- Turns a toy motor's drive through a right angle and passes it to the next gear.
- It spins on a fixed 2 mm steel pin. Datum: the plane square to the pin that holds the motor's axis, x = 0.
- Bosses round the pin end at x = -4.35 and 6.8.
- Motor pinion: 8 teeth, module 0.5, tip radius 2.68, root radius 1.55. It lies between 5.2 and 10.2 from the pin. Ratio 3.5.
- Next wheel: 32 teeth, module 0.5, on a parallel pin 10 away, from x = 3.5 to 6.2. Ratio 4. Beside it, from x = -1.2 to 3.5, is its own pinion of tip radius 2.93.
- 2,400 rpm under load. Stall torque 10.5 mN m.
- Greased.
- 100,000 a year.

Both ratios follow from tooth counts: 28 crown teeth for the motor and a pinion of 8 for the next wheel. Moulding them as one acetal piece keeps them aligned and needs no press fit. At stall the pinion's teeth carry 10.5 / 2 = 5.3 N.

Crown teeth match module 0.5 only at a radius of 7, so they run just from 6.6 to 7.55. They stand 1.1 high on a disc 15.2 across. Their tips end at x = -1.7, 0.15 short of the motor pinion's root and 0.5 short of the neighbouring pinion's end, which overlaps the disc.

The gear's own pinion runs from x = 3.1 to 6.8 and covers the wheel by 0.4 on the disc's side and by 0.6 on the other. A hub 6.9 across joins it to the disc and stops 0.4 before that wheel. The bore is 2.1, and the bosses leave 0.2 of end play, all of it away from the motor pinion. That is why the gear's own pinion ends at x = 6.8, on the boss: it keeps 0.12 between the motor pinion's tips and the disc, and 0.15 at the crown's tips. If it ended at 6.6, the gear could move 0.2 toward the motor pinion, whose tips would meet the disc 0.08 before the boss stops the gear, and the crown's tips would meet the pinion's root 0.05 before.

The model, in CadQuery:

```python
"""Crown gear. The pin lies along Z, which is the brief's x, with the same zero."""

import math
import cadquery as cq

AXLE_D = 2


def polar(length, angle):
    return (length * math.cos(math.radians(angle)), length * math.sin(math.radians(angle)))


def lean(angle):
    return math.tan(math.radians(angle))


MODULE = 0.5
SHIFT = 0.35
FAST_TEETH, PINION_TEETH = 8, 9  # the pinions of motor and crown gear, and the next wheel's own pinion
CROWN_TEETH = 28
CROWN_X = (-4.15, -2.8, 3.1, 6.8)  # the last face runs on the boss, which keeps the disc off the motor pinion


def spur(count, module, low, high):
    """An involute wheel with 20 degree flanks. Pinions are shifted out and wheels in; the wheels have the backlash."""
    shift, thinner = (SHIFT, 0) if count <= PINION_TEETH else (-SHIFT, 0.18 * module)
    pitch = module * count / 2
    base, tip, root = pitch * math.cos(math.radians(20)), pitch + module * (1 + shift), pitch - module * (1.25 - shift)
    start = max(base, root)

    def involute(r):
        a = math.acos(base / max(r, base))
        return math.tan(a) - a

    def half(r):
        return math.degrees((math.pi / 2 + 2 * shift * lean(20)) / count - thinner / (2 * pitch) + involute(pitch) - involute(r))

    def spot(r, s, k):
        return polar(r, 360 * k / count + s * half(r))

    middle = (2 * start + tip) / 3
    wheel = cq.Workplane("XY", origin=(0, 0, low)).moveTo(*spot(root, -1, 0))
    for k in range(count):
        if k > 0:
            wheel = wheel.lineTo(*spot(root, -1, k))
        if root < start:
            wheel = wheel.lineTo(*spot(start, -1, k))
        wheel = (
            wheel.threePointArc(spot(middle, -1, k), spot(tip, -1, k))
            .lineTo(*spot(tip, 1, k))
            .threePointArc(spot(middle, 1, k), spot(start, 1, k))
        )
        if root < start:
            wheel = wheel.lineTo(*spot(root, 1, k))
    return wheel.close().extrude(high - low)


def section(foot, tip):
    return [(-foot, root), (foot, root), (tip, root + 1.1), (-tip, root + 1.1)]


back, root, start, end = CROWN_X

disc = cq.Workplane("XY", origin=(0, 0, back)).circle(15.2 / 2).extrude(root - back)
boss = cq.Workplane("XY", origin=(0, 0, root)).circle(6.9 / 2).extrude(start - root, taper=1)

tooth = (
    cq.Workplane("YZ", origin=(6.6, 0, 0))
    .polyline(section(0.45, 0.16)).close()
    .workplane(offset=7.55 - 6.6)
    .polyline(section(0.64, 0.14)).close()
    .loft(ruled=True)
)

gear = disc.union(boss).union(spur(FAST_TEETH, MODULE, start, end))
for k in range(CROWN_TEETH):
    gear = gear.union(tooth.rotate((0, 0, 0), (0, 0, 1), 360 * k / CROWN_TEETH))

bore = cq.Workplane("XY", origin=(0, 0, back)).circle((AXLE_D + 0.1) / 2).extrude(end - back)

result = gear.cut(bore)
```
